Background: the tilting axis of a robot's wrist is driven through three spur stages. This shaft takes the torque from the first stage's wheel and drives the second stage's wheel.

Positions along the shaft, from the outer face of the first bearing:
- bearings 15 × 35 × 11 at 0 to 11 and 63 to 74;
- the incoming wheel's hub, 40 outside, at 14 to 36; how it is held is open;
- the outgoing wheel at 38 to 60: 84 teeth, module 2, 20°, profile shift −0.4, centre distance 97.

Torque: 61 N m rated, 94 N m peak, both ways, at up to 430 rpm, in oil. The incoming wheel goes on before the bearing beside it. Play between hub and shaft would show at the tool. One per robot, 400 a year.

A centre distance of 97 with 84 teeth of module 2 leaves 13 teeth for the pinion, shifted by +0.4 to match the wheel. Its root is then only 22.6 across, so a keyway for the incoming wheel would cut deep. Instead the same 13 teeth run on under the hub. There they are turned down to 28.05 and serve as a spline, 0.05 tight in a hub of 28.00, so there is no play.

Pinion and spline are hobbed in one pass from 14 to 61. The necks beside them are 19 across, below the root, so the hob runs out freely; they also locate the bearings. The full teeth, 31.6 across, start at 36 and stop the hub.

Peak torque twists the root section with 16 × 94,000 / (π × 22.6³) = 41 MPa. The flanks are worse off, so the steel is 16MnCr5, case-hardened, with flanks, the spline's 28.05 and the 15.01 journals ground afterwards.

CAD program (build123d, mm):

```python
"""First shaft 5. It lies along z, and the outer face of its first bearing is at z = 127."""

import math
from collections import namedtuple
from build123d import *

Holes = namedtuple("Holes", "out level spots d depth kind sink", defaults=("drill", None))  # sink: spot face (d, height)
Bore = namedtuple("Bore", "out level at d depth cored above lead", defaults=(0, 0, 0))  # cored: the hole before it
Pocket = namedtuple("Pocket", "out level at size r depth above turn", defaults=(0,))
Slot = namedtuple("Slot", "out level at size depth turn above", defaults=(0,))  # its flanks are finished to H7
Groove = namedtuple("Groove", "out level at d width")
Turned = namedtuple("Turned", "start outside inside edge", defaults=((), 0.5))  # steps are (diameter, up to z)
BACKLASH, SET_BACKLASH = 0.08, 0.04  # of a mesh: on fixed centres, and where eccentric rings set it
Gear = namedtuple("Gear", "module teeth shift start end backlash", defaults=(BACKLASH,))  # the flanks are ground after hardening
PIPE = 16.7  # ISO 7-1, R 3/8
PITCH = {3: 0.5, 4: 0.7, 5: 0.8, 6: 1, 8: 1.25, 10: 1.5, 12: 1.75, 16: 2, PIPE: 1.337, 20: 2.5, 24: 3, 30: 2}  # M30 is fine
K5, N6 = 0.01, 0.05  # oversize: of the bearings' journals, k5 to ISO 286, and of the spline, for its press fit
MIDDLE = (0, 0)


def polar(radius, angle, about=MIDDLE):
    return about[0] + radius * math.cos(math.radians(angle)), about[1] + radius * math.sin(math.radians(angle))


def corners(u, v, about=MIDDLE):
    return [(about[0] + a * u, about[1] + b * v) for a, b in ((1, 1), (-1, 1), (-1, -1), (1, -1))]


def tip(gear):
    return gear.module * (gear.teeth + 2 + 2 * gear.shift)


def spline(pinion):
    """Minor and major diameter of the spline that a pinion's teeth make where they are turned down."""
    return pinion.module * (pinion.teeth - 0.6), pinion.module * (pinion.teeth + 1)


NJ202 = (15, 35, 11)
CHEEK_FLOOR = 123
GEAR_ROOF = 190
MOTOR_PLATE_THICK = 15
MOTOR_PLATE_TOP = CHEEK_FLOOR + MOTOR_PLATE_THICK
WHEEL5 = Gear(4, 43, -0.4, 125, 163, SET_BACKLASH)
PINION5C = Gear(2, 13, 0.4, 141, 188)
SHAFT5C_BLANK = Turned(MOTOR_PLATE_TOP - NJ202[2], [(NJ202[0] + K5, MOTOR_PLATE_TOP), (19, PINION5C.start), (spline(PINION5C)[1] + N6, WHEEL5.end),
                                                    (tip(PINION5C), PINION5C.end), (19, GEAR_ROOF), (NJ202[0] + K5, GEAR_ROOF + NJ202[2])])
WAY = {"+X": Vector(1, 0, 0), "-X": Vector(-1, 0, 0), "+Y": Vector(0, 1, 0), "-Y": Vector(0, -1, 0), "+Z": Vector(0, 0, 1), "-Z": Vector(0, 0, -1)}
CUT, PRESSURE = Mode.SUBTRACT, math.radians(20)


def spot(out, level, at=MIDDLE):
    return Vector({"X": (level, at[0], at[1]), "Y": (at[0], level, at[1]), "Z": (at[0], at[1], level)}[out[-1]])


def seat(out, level=0, at=MIDDLE):
    """The place of something that stands on a face, with its z along out."""
    return Plane(spot(out, level, at), x_dir=(0, 1, 0) if out[1] == "X" else (1, 0, 0), z_dir=WAY[out]).location


def seats(holes, lift=0):
    return [seat(holes.out, holes.level, at) * Pos(0, 0, lift) for at in holes.spots]


def slab(points, axis, start, end, mode=Mode.ADD):
    extrude(Face(Wire.make_polygon([spot(axis, start, p) for p in points])), end - start, dir=WAY["+" + axis], mode=mode)


def spun(profile, axis="Z", at=MIDDLE, blend=0, mode=Mode.ADD):
    """Revolves (radius, level) points about an axis; blend rounds the corners off the axis."""
    along = WAY["+" + axis]
    across = Vector(0, 0, 1) if axis != "Z" else Vector(1, 0, 0)
    with BuildSketch(Plane(spot(axis, 0, at), x_dir=across, z_dir=across.cross(along))) as half:
        with BuildLine():
            Polyline(*profile, close=True)
        make_face()
        if blend:
            fillet([v for v in half.vertices() if v.X > 1], blend)
    revolve(half.sketch, Axis(spot(axis, 0, at), along), mode=mode)


def tap_drill(d):
    return round(d - PITCH[d] + 0.01, 1)


def removed(cut):
    """The solids that a face, a seat, a pocket or a set of holes takes away."""
    if isinstance(cut, Holes):
        r, deep = cut.d / 2, cut.depth + 0.5 * ("through" in cut.kind)
        top = [(0, cut.sink[1]), (cut.sink[0] / 2, cut.sink[1]), (cut.sink[0] / 2, 0)] if cut.sink else [(0, 0)]
        under = {"tap": lambda: (tap_drill(cut.d) / 2, 2 * PITCH[cut.d]), "ream": lambda: (r - 0.1, 1)}.get(cut.kind)
        floor = [(under()[0], -deep), (under()[0], -deep - under()[1]), (0, -deep - under()[1])] if under else [(0, -deep)]
        profile, places = top + [(r, 0), (r, -deep)] * bool(deep) + floor, seats(cut)
    elif isinstance(cut, Bore):
        r, hub, top = cut.d / 2, max(-cut.cored / 2, 0), cut.above + 0.2
        wall = [(r + cut.lead, top), (r + cut.lead, 0), (r, -cut.lead)] if cut.lead else [(r, top)]
        profile, places = [(hub, top), *wall, (r, -cut.depth), (hub, -cut.depth)], [seat(cut.out, cut.level, cut.at)]
    elif isinstance(cut, Groove):
        profile, places = [(0, 0), (cut.d / 2, 0), (cut.d / 2, cut.width), (0, cut.width)], [seat(cut.out, cut.level, cut.at)]
    else:
        depth = getattr(cut, "depth", 0)
        with BuildPart(mode=Mode.PRIVATE) as pocket:
            with BuildSketch(Plane(seat(cut.out, cut.level, cut.at)).offset(-depth)):
                if isinstance(cut, Slot):
                    SlotOverall(*cut.size, rotation=cut.turn)
                else:
                    RectangleRounded(*cut.size, getattr(cut, "r", 1), rotation=getattr(cut, "turn", 0))
            extrude(amount=depth + cut.above + 0.2)
        return pocket.solids()
    hole = Solid.revolve(Face(Wire.make_polygon([(r, 0, z) for r, z in profile])), 360, Axis.Z)
    return [hole.moved(place) for place in places]


def machine(*cuts):
    """Cuts them into the part that is being built, one side after the other."""
    for side in dict.fromkeys(cut.out for cut in cuts):
        add([solid for cut in cuts if cut.out == side for solid in removed(cut)], mode=CUT)


def contour(start, steps, edge, inside=False):
    """(radius, z) along turned steps, with the edges that stand out chamfered."""
    points, z, way = [], start, -1 if inside else 1
    for k, (d, end) in enumerate(steps):
        drops = [way * (d - steps[i][0]) / 2 if 0 <= i < len(steps) else 2 * edge for i in (k - 1, k + 1)]
        grooved = [0 < i < len(steps) - 1 and way * steps[i][0] < min(way * steps[i - 1][0], way * steps[i + 1][0]) for i in (k - 1, k + 1)]
        first, last = (edge if d and drop > 1.4 * edge and not groove and not (inside and d < 14) else 0 for drop, groove in zip(drops, grooved))
        points += [(d / 2 - way * first, z)] + [(d / 2, z + first)] * bool(first) + [(d / 2, end - last)] * bool(last) + [(d / 2 - way * last, end)]
        z = end
    return points


def turn(shape):
    """Adds a turned body about z."""
    end = shape.outside[-1][1]
    spun([(0, shape.start), *contour(shape.start, shape.outside, shape.edge), (0, end)])
    hollow = []
    for point in [(0, shape.start), *contour(shape.start, shape.inside, shape.edge, True), (0, end)]:
        hollow.append(point)
        if point[0] == 0:
            if len(hollow) > 2:
                spun(hollow, mode=CUT)
            hollow = [point]


def half_tooth(gear, r):
    """Half the angle that an involute tooth takes at radius r. Each gear of a mesh gives half the backlash."""
    pitch, involute = gear.module * gear.teeth / 2, lambda angle: math.tan(angle) - angle
    thick = gear.module * (math.pi / 2 + 2 * gear.shift * math.tan(PRESSURE)) - gear.backlash / 2
    return math.degrees(thick / (2 * pitch) + involute(PRESSURE) - involute(math.acos(min(pitch * math.cos(PRESSURE) / r, 1))))


def spline_bore(pinion):
    """The corners of a hub's spline, which has no play on its flanks."""
    minor, major = (d / 2 for d in spline(pinion))
    radii = [minor - 0.2, *(minor + (major - minor) * k / 4 for k in range(1, 5))]
    flank = [(r, half_tooth(pinion, r)) for r in radii]
    return [polar(r, 360 * k / pinion.teeth + a) for k in range(pinion.teeth) for r, a in [(r, -a) for r, a in flank] + [(major, 0)] + flank[::-1]]


def cut_teeth(gear):
    """Involute teeth, one of them on +x."""
    pitch, half = gear.module * gear.teeth / 2, lambda r: half_tooth(gear, r)
    base, root, top = pitch * math.cos(PRESSURE), pitch + gear.module * (gear.shift - 1.25), tip(gear) / 2 + 0.05
    low = max(base, root + 0.5 * gear.module) if root < base else root  # where the root fillet ends
    radii = [low + (top - low) * part for part in (0, 0.1, 0.35, 0.65, 1)]
    edges, step, foot = [], 360 / gear.teeth, half(root) + math.degrees((0.23 - gear.shift / 6) * gear.module / root) * (root < base)
    for k in range(gear.teeth):
        up, down = ([Vector(*polar(r, k * step + side * half(r)), gear.start) for r in radii] for side in (-1, 1))
        feet = [Vector(*polar(root, k * step + a), gear.start) for a in (-foot, foot, step / 2, step - foot)]
        edges += [Edge.make_spline(up), Edge.make_line(up[-1], down[-1]), Edge.make_spline(down[::-1]), Edge.make_three_point_arc(*feet[1:])]
        if root < base:
            edges += [Edge.make_tangent_arc(flank[0], flank[0] - flank[1], end) for flank, end in zip((up, down), feet)]
    extrude(Face(Wire.make_circle(top + 1, Plane.XY.offset(gear.start)), [Wire(edges)]), gear.end - gear.start, dir=(0, 0, 1), mode=CUT)


def keyseat(key):
    return Pocket("+X", key.shaft / 2, (0, key.middle), (key.width, key.length), key.width / 2 - 0.01, round(0.6 * key.height, 1), 0.5)


def keyway_top(key):
    return key.shaft / 2 + key.height - keyseat(key).depth + 0.3


def cut_keyway(key):
    slab(corners(keyway_top(key) / 2, key.width / 2, (keyway_top(key) / 2, 0)), "Z", key.middle - key.length, key.middle + key.length, CUT)


blank = SHAFT5C_BLANK
gear = PINION5C
key = None
cuts = ()
on = None

with BuildPart() as piece:
    turn(blank)
    machine(*cuts)
    if key:
        cut_keyway(key)
    if on:
        slab(spline_bore(on), "Z", blank.start, blank.outside[-1][1], CUT)
    cut_teeth(gear)

result = piece.part
```
